When a delivery robot docks, sprung contacts press on two of these and charge it at 29.4 V with 8 A. Each lies on the flat face of a plastic block and may cover 40 × 22 mm, since its twin is centred only 24 mm away. From the middle of each pad's place on that face, the block has slots at x ±17.62, y 0, 1.36 wide and 6.7 long, through its 2.5 mm thickness; in the top 1 mm they widen inward to 2.27. The lead behind ends in a push-on receptacle for 6.3 × 0.8 mm tabs to IEC 61210. The contacts rub at every docking, and guests can touch the face. At two a robot, 6,000 are needed a year.

One strip of brass can be contact face and terminal at once, which saves a soldered or riveted joint in the charging path. The face is 20 mm high and 36 mm over its two bends. At each end a blade 6.3 mm wide turns down through the block's slot. One takes the lead, both locate the pad, and glue holds it.

The sheet is 0.76 mm thick, because nickel and gold plating bring it to about 0.78 mm, within what a 0.8 mm receptacle takes. The gold keeps the rubbed face from tarnishing. At 8 A a blade carries 8 / (6.3 × 0.76) = 1.7 A/mm², so it stays cool.

The blades reach 13.8 mm below the block's face, which leaves 11 mm behind the block for the receptacle. Their tips are rounded by 1 mm to find the slots. The blank is laser-cut, bent twice and tumbled, so no sharp edge meets a finger.

The part in build123d (millimetres):

```python
"""Charging pad. A brass plate with two blade terminals, which are tabs 6.3 x 0.8 to IEC 61210 once they are plated."""

from build123d import *

SIDES = (1, -1)
X = Vector(1, 0, 0)
Z = Vector(0, 0, 1)
PAD_W = 36
PAD_H = 20
PAD_T = 0.76
PAD_LEG = 6.3


def flange(edge, out, fold, width, leg, t, angle=90, r=None, corner=3):
    """A bend and its leg on a sheet's edge. edge: the edge's middle, on the face that lies inside the bend."""
    r, across_bend = r or t, Plane(edge, x_dir=out, z_dir=Vector(out).cross(fold))
    with BuildPart() as part:
        root = Plane(Vector(edge) - Vector(fold) * (t / 2), x_dir=across_bend.z_dir, z_dir=out)
        axis = Axis(Vector(edge) + Vector(fold) * r, across_bend.z_dir)
        with BuildSketch(root):
            Rectangle(width, t)
        revolve(axis=axis, revolution_arc=angle)
        end = Face.make_rect(width, t, root).rotate(axis, angle)
        extrude(end, amount=leg)
        if corner:
            tip = part.faces().filter_by(GeomType.PLANE).filter_by(lambda f: f.normal_at().dot(end.normal_at()) > 0.999)[0]
            fillet(tip.edges().sort_by(SortBy.LENGTH)[:2], corner)
    return part.part


def slab(plane, w, h, r, amount, taper=0):
    """A rounded rectangle centred on a plane and extruded along its normal."""
    with BuildPart() as part:
        with BuildSketch(plane):
            RectangleRounded(w, h, r) if r else Rectangle(w, h)
        extrude(amount=amount, taper=taper)
    return part.part


flat = PAD_W / 2 - 2 * PAD_T
with BuildPart() as part:
    add(slab(Plane.XY, 2 * flat, PAD_H, 2, PAD_T))
    for s in SIDES:
        add(flange((s * flat, 0, 0), s * X, -Z, PAD_LEG, 13, PAD_T, corner=1))

result = part.part
```
